This is the hose end of a flexible connector on a pool cleaner: it closes a rubber bellows on one side and takes a twist-on hose cuff on the other. 40,000 a year.

Measure from the bellows' last hinge line toward the hose. The bellows ends at 17 mm, with a 38.6 mm bore and 44 mm outside. An ASA ring, 62 mm across, holds it from outside. That ring's edge is at 15.5 mm, with four recesses 2.5 mm deep, and it is joined to your piece for good. Inside that edge the ring has a skirt, 56.5 mm across, that reaches 1 mm further, into your piece.

The cuff's face comes to 37 mm, and it goes on for 19 mm. It is 52 mm outside, with a 45.8 mm bore that narrows to 44.6 mm for an O-ring of 41 x 2 mm at 53.2 mm. Two opposite slots take 5 mm pins at 46.6 mm.

The hose pulls with 80 N. Suction is 0.3 bar. Wet hands twist the cuff on, and closed hollows must flood.

Three diameters have to meet in one piece: 62 mm at the ring, about 45 mm in the cuff, and the bellows' bore. I shape it as a collar with a tube through it, in ASA so that it welds to the ring.

A short nose, 39.4 mm across, enters the bellows by 5 mm and presses its end outward by 0.4 mm, which seals it. Four teeth on the collar's edge fill the ring's recesses, so that twisting the cuff doesn't load the weld alone.

Two 5 mm pins reach out flush with the cuff. Each takes 40 N about 1.9 mm from its root, which bends it with 6 MPa. The O-ring's groove is 2.6 mm wide and leaves 1.6 mm for the 2 mm cord, a squeeze of one fifth.

The collar is hollow to keep its walls even. Four notches in its edge flood it, and eight flats give fingers a grip. The bore is 35.2 mm at its narrowest. Two side halves form the pins and the groove.

The model, in CadQuery:

```python
"""Spigot. The origin is on the bellows' last hinge line, and the hose is toward -z."""

import math
import cadquery as cq

WALL = 2.5
DRAFT = 1
SLOPE = math.tan(math.radians(DRAFT))
GLAND = (2.6, 1.6)
COLLAR_R = 32
DIMPLES = 8
FLEX_R = 31
FLEX_CORE = 22
FLEX_BORE = 19.3
COLLAR_VENT = (6, 1.8)  # width and depth of the four notches in the collar's edge, which flood it
NOSE_L, NOSE_R, NOSE_BORE = 5, 19.7, 17.6  # the nose's length and radii; it squeezes the bellows' end by 0.4
SEAM, SEAM_WAVE, FLEX_END = 15.5, 2.5, 17
SPIGOT_R = 22.6
SPIGOT_Z = 37
SPIGOT_L = 19
BAYONET_Z = 9.6
BAYONET_D = 5
HOSE_SEAL_Z = 16.2
HOSE_SEAL_BORE = 22.3
CUFF_R = 26


def peg(d, length, at, way=(0, 0, 1), taper=0.0):
    """A round pin from a point; taper is its draft, in degrees."""
    at, way = cq.Vector(*at), cq.Vector(*way)
    end = d / 2 - length * math.tan(math.radians(taper))
    pin = cq.Solid.makeCone(d / 2, end, length, at, way) if taper else cq.Solid.makeCylinder(d / 2, length, at, way)
    return cq.Workplane(obj=pin)


def gland(at, land, floor):
    """The outline of an O-ring's groove, between two lands of full height."""
    half, lean = GLAND[0] / 2, 3 * SLOPE * (land - floor)
    return [(land, at - half - lean), (floor, at - half), (floor, at + half), (land, at + half + lean)]


def dimples(r, z, lean):
    """Flats for the fingers, round a collar."""
    flat = (
        cq.Workplane("XY")
        .box(5, 24, 24, centered=(False, True, True))
        .rotate((0, 0, 0), (0, 1, 0), lean)
        .translate((r, 0, z))
    )
    return [flat.rotate((0, 0, 0), (0, 0, 1), (k + 0.5) * 360 / DIMPLES) for k in range(DIMPLES)]


def nose(z):
    """The outline of a nose that enters the bellows at a height, from its outer foot to its inner one."""
    return [
        (NOSE_R + 0.05, z),
        (NOSE_R - 0.05, z + NOSE_L - 1),
        (NOSE_R - 0.6, z + NOSE_L),
        (NOSE_BORE, z + NOSE_L),
        (NOSE_BORE + 0.15, z - 1),
    ]


def collar_vents(z):
    """Notches in a seam at that height."""
    width, deep = COLLAR_VENT
    notch = (
        cq.Workplane("YZ", origin=(FLEX_R, 0, 0))
        .polyline([(-width / 2, z - deep), (width / 2, z - deep), (width / 2 + 0.3, z + 3), (-width / 2 - 0.3, z + 3)])
        .close()
        .extrude(5, both=True)
    )
    return [notch.rotate((0, 0, 0), (0, 0, 1), 90 * k) for k in range(4)]


def waves():
    """All that lies under the waved seam."""
    tooth = (
        cq.Workplane("YZ")
        .polyline([(-14, -SEAM - 1), (14, -SEAM - 1), (10.5, SEAM_WAVE - SEAM), (-10.5, SEAM_WAVE - SEAM)])
        .close()
        .extrude(40, both=True)
    )
    under = cq.Workplane("XY", origin=(0, 0, -70)).box(90, 90, 70 - SEAM, centered=(True, True, False))
    for a in (45, 135):
        under = under.union(tooth.rotate((0, 0, 0), (0, 0, 1), a))
    return under


end, land = SPIGOT_Z + SPIGOT_L, HOSE_SEAL_BORE - 0.2
groove = gland(-SPIGOT_Z - HOSE_SEAL_Z, land, HOSE_SEAL_BORE - GLAND[1])[::-1]
spigot = (
    cq.Workplane("XZ")
    .polyline([
        (FLEX_BORE - 0.8, -FLEX_END - 3),
        *nose(-FLEX_END)[::-1],
        (FLEX_CORE - 0.5, -FLEX_END),
        (FLEX_CORE - 0.2, 3 - SPIGOT_Z),
        (25, 3 - SPIGOT_Z),
    ])
    .spline([(26.8, -32), (27.7, -28), (28.1, -24)], includeCurrent=True)
    .lineTo(FLEX_R - WALL - 0.05, -12)
    .lineTo(FLEX_R, -12)
    .spline([(31.6, -22), (30.2, -31), (28, 2 - SPIGOT_Z), (25.5, 0.2 - SPIGOT_Z)], includeCurrent=True)
    .polyline([
        (SPIGOT_R + 0.1, -SPIGOT_Z),
        (SPIGOT_R, -SPIGOT_Z - BAYONET_Z - 2.8),
        (land, -SPIGOT_Z - BAYONET_Z - 3.4),
        *groove,
        (land, 0.6 - end),
        (land - 0.5, -end),
        (FLEX_BORE - 0.4, -end),
    ], includeCurrent=True)
    .close()
    .revolve(360, (0, 0), (0, 1))
)
spigot = spigot.intersect(waves().union(peg(2 * FLEX_CORE, FLEX_END + 1, (0, 0, -FLEX_END - 1))))
for tool in dimples(COLLAR_R - 1.4, -25.5, 6) + collar_vents(-SEAM):
    spigot = spigot.cut(tool)

bayonet = peg(BAYONET_D, CUFF_R - SPIGOT_R + 1, (SPIGOT_R - 1, 0, -SPIGOT_Z - BAYONET_Z), (1, 0, 0), DRAFT)
spigot = spigot.union(bayonet).union(bayonet.rotate((0, 0, 0), (0, 0, 1), 180))

result = spigot
```
